We lower a 22 kg pipe crawler into manholes on a two-leg bridle, and each leg hooks to a lug on the side of the deck. Design that lug; we need 300 a year.

Take the deck's underside as height 0. The deck is 9 thick. Its edge is a flat vertical face from 0 to 7 with a chamfer above, and it can be tapped up to 9.5 deep. Below 0 the body stands out 2 mm past this face. The centre of mass lies 13 below the datum, on the lug's middle line, and the crawler must hang stably from the hook.

The hook is a DIN 5299 snap hook of up to 8 mm wire. It pulls upward with up to 300 N, snatching included, and has to swing fore and aft. A wheel turns 17 mm outboard of the deck's edge, and its top is at height 10. We lower the crawler with its camera lift down. A link of the lift then lies behind the lug from height 13.5 to 28.5, and an arm from 58 to 78; the outer faces of both are 6.9 inside the deck's edge. Expect sewage, grit and knocks.

The hook has to pass round the eye without fouling the deck, and the pull must act well above the centre of mass. I put a 12 mm eye at height 22, so 8 mm wire has 4 mm of play. The hook bears at 28, which is 41 above the centre of mass.

The lug is milled from 6061-T6 and anodised. Its foot is 40 wide and 8 thick, and starts 0.1 above the body so that it seats on the deck's edge alone. Two M4 screws, 28 apart, hold it at height 4. Their 4 mm heads end 12 from the deck's edge, 5 short of the wheel.

The ear is only 5 thick. Flush with the foot's outer face it would stand 3 off the deck's plane, which leaves 9.9 between it and the lift's link. That is too little: an 8 mm hook that hangs centred on the ear strikes the link if its bend is more than 8.8 wide inside, as it is on such hooks. So the ear stands 8.5 farther out, from 11.5 to 16.5 off the deck's plane, on a web from height 11 to 14; a hook up to 40 across then clears the lift by 0.9. The ear ends 0.5 short of the wheel's side and starts 1 above its top. The wall round the eye is 4. Less the chamfers, two sections of 19 mm² carry 300 N, or about 8 MPa. The web bears more: the pull acts 6 beyond the foot's face, and 1.8 N m on a web 20 wide and 3 high give 60 MPa, where the alloy yields at 240. The pull also acts 14 off the deck's plane and tilts the foot about height 7, 3 above the screws, so each screw holds 300 × 14 / 3 / 2 = 700 N, well within an M4. Both rims of the eye are chamfered by 1 so that they don't cut into the hook. The inner chamfer ends 1 above the web, which leaves room for its cutter.

CAD program (CadQuery, mm):

```python
"""Bridle lug. z outward, y up; the lowering bridle hooks into the eye, which stands clear above the deck."""

import cadquery as cq

DECK_T = 9
LUG_T = 8
LUG_SCREW = 4
LUG_HOLES = (-14, 14)
LUG_EYE_D, LUG_EYE_H, LUG_EAR_T = 12, 22, 5  # for a DIN 5299 snap hook of up to 8 wire
LUG_EAR_Z, LUG_WEB_TOP = 11.5, 14  # the ear stands out on a web, so that a hook 40 across clears the lift

half, rim = LUG_HOLES[1] + 6, LUG_EYE_D / 2 + 4
shoulder = DECK_T + 2

# the foot, which rises in the middle to bear the web
foot = (
    cq.Workplane("XY")
    .moveTo(0, 0.1)
    .lineTo(half, 0.1)
    .lineTo(half, shoulder - 2)
    .tangentArcPoint((half - 2, shoulder), relative=False)
    .lineTo(rim + 2.5, shoulder)
    .tangentArcPoint((rim, shoulder + 2.5), relative=False)
    .lineTo(rim, LUG_WEB_TOP)
    .lineTo(0, LUG_WEB_TOP)
    .mirrorY()
    .extrude(LUG_T)
    .faces(">Z").workplane(origin=(0, 0, LUG_T))
    .pushPoints([(x, LUG_SCREW) for x in LUG_HOLES])
    .hole(4.5)
)

# the web
web = cq.Workplane("XY", origin=(0, shoulder, LUG_T)).box(
    2 * rim, LUG_WEB_TOP - shoulder, LUG_EAR_Z - LUG_T, centered=(True, False, False)
)

# the ear
ear = (
    cq.Workplane("XY", origin=(0, shoulder, LUG_EAR_Z))
    .box(2 * rim, LUG_EYE_H + rim - shoulder, LUG_EAR_T, centered=(True, False, False))
    .faces(">Z").workplane(origin=(0, LUG_EYE_H, 0))
    .hole(LUG_EYE_D)
    .edges("%CIRCLE").chamfer(1)
    .edges("|Z and >Y").fillet(rim - 0.5)
)

result = foot.union(web).union(ear)
```
